Both legs of a small dancing toy swing on the pelvis, of which this is the front half; the rear half meets it at y = 0 and sends a 2.3 mm screw through each hip. Measured from the spin axis at floor level (x right, y forward, z up), the hip axes lie fore and aft at x ±27.5, z 56.5; the legs have bores of 5.5 mm at the seam that widen forward, are 24.8 mm across at the hip and reach to y 7.6, swing 50 degrees, and load one hip with about 40 N when a foot is held. The torso above ends on a curve from z 51 in the middle to z 80 at the sides and offers screw bosses at x ±8, z 57.5, facing back at y 21, while a 7 mm gearbox nose comes down the spin axis to z 42. The yearly number is 200,000.

The legs need pivots that cannot drift apart, so I mould the posts in one piece with the shell. Each is 5.2 mm thick at the seam, grows by its draft, and ends in a domed hip cover of 12.4 mm radius. The cover starts at y 7.9, which leaves the leg 0.3 mm.

A 4.8 mm spigot on each post enters the rear half, and the hip screw bites into the post. Each pivot is thus held at both ends when a child holds a foot.

ABS with a 1.6 mm wall suits the load and the volume. The shell stands 0.4 mm proud of the torso's surface, so a small mismatch at the joint reads as a step. Its upper edge follows the torso's with a gap of 0.1 mm at the seam, which the draft widens to about 0.4 in front.

Two lugs, 1.4 mm thick, rise inside the torso and are screwed on from within, so no screw shows in front. The sides are open for the legs, with leaning edges where the mould's halves shut.

CAD program (CadQuery, mm):

```python
"""Pelvis front."""

import math
import cadquery as cq

WALL = 1.6
DRAFT = 0.0175  # 1 degree
PIN_DRAFT = 0.011  # 0.6 degrees, in holes for screws and axles
SHUT_OFF = 0.06  # 3.4 degrees, on the edge of a window where the mould's halves shut on each other
SKIN_LEAN = 0.035  # 2 degrees at the seam of a lofted half
SKIN_RINGS = 22
FAR = 45  # past any skin
PILOT_D = 1.8
CLEAR_D = 2.6
BOSS_D, SPIGOT = 4.8, 0.8
LUG_R = 2.9
TORSO = (  # z, half width, rear, front, n in front
    (42.5, 6, 5, 5, 2), (44, 17, 12.5, 13, 2.1), (47.5, 25, 18, 20, 2.3), (53, 31, 22.5, 25.5, 2.4),
    (62, 35.5, 26, 28.5, 2.4), (72, 36.5, 27.5, 29.5, 2.5), (80, 35.5, 28, 29.5, 2.6), (90, 32, 28, 29, 2.7),
    (100, 30, 28, 28, 2.7), (109, 32, 27.5, 26.5, 2.7), (117, 33.5, 26.5, 24, 2.6), (124, 33, 24, 20.5, 2.5),
    (129, 30.5, 20.5, 17, 2.3), (132, 24.5, 17, 13, 2.1), (134.5, 13, 9, 7, 2))
PELVIS_PROUD = 0.4
PELVIS_EDGE = ((0, 51), (11, 52.7), (19.5, 57), (25.5, 62.5), (30, 71), (32.5, 76.5), (35, 79.3), (40, 80.3))
PELVIS_LUGS = ((-8, 57.5), (8, 57.5))
PELVIS_LUG_Y, PELVIS_LUG_T = 21, 1.4
HIP = (27.5, 56.5)
HIP_R = 12.4
HIP_DOME_Y = 7.9
HIP_DOME_H = 11.3
HIP_OPENING = (15.5, 71.3)
HIP_POST_D = 5.2
NOSE_D = 7
NOSE_Z = 42


def polar(radius, angle):
    return radius * math.cos(math.radians(angle)), radius * math.sin(math.radians(angle))


def both(*places):
    """Each place, and its mirror image across x = 0."""
    return [(hand * x, *rest) for x, *rest in places for hand in (1, -1)]


def pin(x, z, y0, y1, d, draft=DRAFT):
    """A round along y that is d across at y0 and widens toward y1."""
    plane, length = cq.Plane((x, y0, z), (0.6, 0, 0.8), (0, y1 - y0, 0)), abs(y1 - y0)
    if draft:
        body = cq.Solid.makeCone(d / 2, d / 2 + draft * length, length)
    else:
        body = cq.Solid.makeCylinder(d / 2, length)
    return body.moved(cq.Location(plane))


def bar(xs, zs, y0, y1, draft=DRAFT):
    """A block along y that spans xs and zs at y0 and widens toward y1."""
    (x0, x1), (z0, z1), grow = sorted(xs), sorted(zs), draft * (y1 - y0)
    if y1 < y0:
        x0, x1, z0, z1 = x0 + grow, x1 - grow, z0 + grow, z1 - grow
    return cq.Solid.makeWedge(x1 - x0, abs(y1 - y0), z1 - z0, -grow, -grow, x1 - x0 + grow, z1 - z0 + grow,
                              cq.Vector(x0, min(y0, y1), z0))


def pilot(x, z, mouth, floor):
    """A hole along y for a tapping screw, which has its size 3 under the mouth."""
    way = math.copysign(1, mouth - floor)
    return pin(x, z, floor, mouth + way, PILOT_D - 2 * PIN_DRAFT * (abs(mouth - floor) - 3), PIN_DRAFT)


def dome(x, y, z, radius, height, skirt):
    """Half an ellipsoid that bulges along y from the given place, with a drafted skirt below it."""
    curve = [(radius * c, height * s) for c, s in (polar(1, a) for a in range(2, 90, 11))] + [(0, height)]
    return (
        cq.Workplane("XY", origin=(x, y, z))
        .moveTo(0, -skirt)
        .lineTo(radius + DRAFT * skirt, -skirt)
        .lineTo(*curve[0])
        .spline(curve[1:], includeCurrent=True)
        .close()
        .revolve(360, (0, 0, 0), (0, 1, 0))
    )


def blend(rows, count):
    """Rows at even steps on smooth curves through the given ones, which never overshoot them."""
    steps = [math.hypot(b[0] - a[0], max(abs(v - u) for u, v in zip(a[1:4], b[1:4]))) for a, b in zip(rows, rows[1:])]
    rates = [[(v - u) / h for u, v in zip(a, b)] for a, b, h in zip(rows, rows[1:], steps)]
    slopes = [rates[0], *([2 * p * q / (p + q) if p * q > 0 else 0 for p, q in zip(a, b)] for a, b in zip(rates, rates[1:])), rates[-1]]
    out = []
    for i in range(count):
        s, k = i * sum(steps) / (count - 1), 0
        while k < len(steps) - 1 and s > steps[k]:
            s, k = s - steps[k], k + 1
        t, h = s / steps[k], steps[k]
        out.append([(1 + 2 * t) * (1 - t) ** 2 * a + t * (1 - t) ** 2 * h * p + t * t * (3 - 2 * t) * b + t * t * (t - 1) * h * q
                    for a, b, p, q in zip(rows[k], rows[k + 1], slopes[k], slopes[k + 1])])
    return out


def on_row(row, angle):
    """A point of the section; n is 2 for an ellipse and more for a fuller one. The half leans in by its draft."""
    z, w, _, front, n = row
    c, s = polar(1, angle)
    r = (abs(c) ** n + abs(s) ** n) ** (-1 / n)
    y = front * r * s
    return cq.Vector((w - SKIN_LEAN * y) * r * c, y, z)


def skin(rows, depth=0.0):
    """The solid that lies depth under the lofted front skin, which runs a little past y = 0."""
    rings, wires = blend(rows, SKIN_RINGS), []
    for k, row in enumerate(rings):
        points = []
        for a in range(-15, 196, 15):
            around = on_row(row, a + 1) - on_row(row, a - 1)
            along = on_row(rings[min(k + 1, SKIN_RINGS - 1)], a) - on_row(rings[max(k - 1, 0)], a)
            points.append(on_row(row, a) - around.cross(along).normalized() * depth)
        if k in (0, SKIN_RINGS - 1):
            level = sum(p.z for p in points) / len(points)
            points = [cq.Vector(p.x, p.y, level) for p in points]
        curve = cq.Edge.makeSpline(points, parameters=[float(i) for i in range(len(points))])
        wires.append(cq.Wire.assembleEdges([curve, cq.Edge.makeLine(points[-1], points[0])]))
    return cq.Solid.makeLoft(wires)


def pelvis_outline(y, lift=0.0):
    edge = [(x, z + lift) for x, z in PELVIS_EDGE]
    edge = [(-x, z) for x, z in edge[:0:-1]] + edge
    return (
        cq.Workplane("XZ", origin=(0, y, 0))
        .moveTo(*edge[0])
        .spline(edge[1:], includeCurrent=True)
        .lineTo(FAR, edge[-1][1])
        .lineTo(FAR, 35)
        .lineTo(-FAR, 35)
        .lineTo(-FAR, edge[0][1])
        .close()
        .val()
    )


def pelvis_reach():
    """All that lies under the pelvis's drafted edge."""
    return cq.Solid.makeLoft([pelvis_outline(y, -PIN_DRAFT * y) for y in (-2, FAR)], True)


def pelvis_form(depth):
    form = cq.Workplane(obj=skin(TORSO, depth - PELVIS_PROUD))
    for x, z in both(HIP):
        form = form.union(dome(x, HIP_DOME_Y, z, HIP_R - depth, HIP_DOME_H - depth, 3))
    return form


lug_back = PELVIS_LUG_Y - PELVIS_LUG_T

hollow = pelvis_form(WALL)
for x, z in both(HIP):
    hollow = hollow.cut(pin(x, z, 0, FAR, HIP_POST_D))
for x, z in PELVIS_LUGS:
    hollow = hollow.cut(bar((x - LUG_R, x + LUG_R), (40, z), lug_back, FAR))

pelvis = (
    pelvis_form(0)
    .cut(bar((-99, 99), (-99, 240), 0, -2 * FAR, 0))
    .cut(hollow)
    .intersect(cq.Workplane(obj=pelvis_reach()))
)

# For the legs and for the gearbox's nose.
for hand in (1, -1):
    pelvis = pelvis.cut(bar((hand * HIP_OPENING[0], hand * 80), (20, HIP_OPENING[1]), HIP_DOME_Y, -1, SHUT_OFF))
pelvis = pelvis.cut(cq.Workplane("XY", origin=(0, 0, NOSE_Z - 2)).circle(NOSE_D / 2 + 0.1).extrude(6))

for x, z in PELVIS_LUGS:  # screwed to the torso shell from inside
    pelvis = (
        pelvis
        .union(cq.Workplane(obj=bar((x - LUG_R, x + LUG_R), (z - 6.7, z), lug_back, PELVIS_LUG_Y)))
        .union(cq.Workplane(obj=pin(x, z, lug_back, PELVIS_LUG_Y, 2 * LUG_R - 0.2)))
        .cut(pin(x, z, PELVIS_LUG_Y - 3, PELVIS_LUG_Y + 3, CLEAR_D, 0))
    )

for x, z in both(HIP):  # the leg turns on these posts
    pelvis = (
        pelvis
        .union(cq.Workplane(obj=pin(x, z, 0, HIP_DOME_Y, HIP_POST_D)))
        .union(cq.Workplane(obj=pin(x, z, -SPIGOT, 0, BOSS_D)))
        .cut(pilot(x, z, -SPIGOT, -SPIGOT + 13))
        .cut(pin(x, z, -SPIGOT + 0.4, -SPIGOT - 0.1, PILOT_D - 0.1, 0.7))
    )

result = pelvis
```
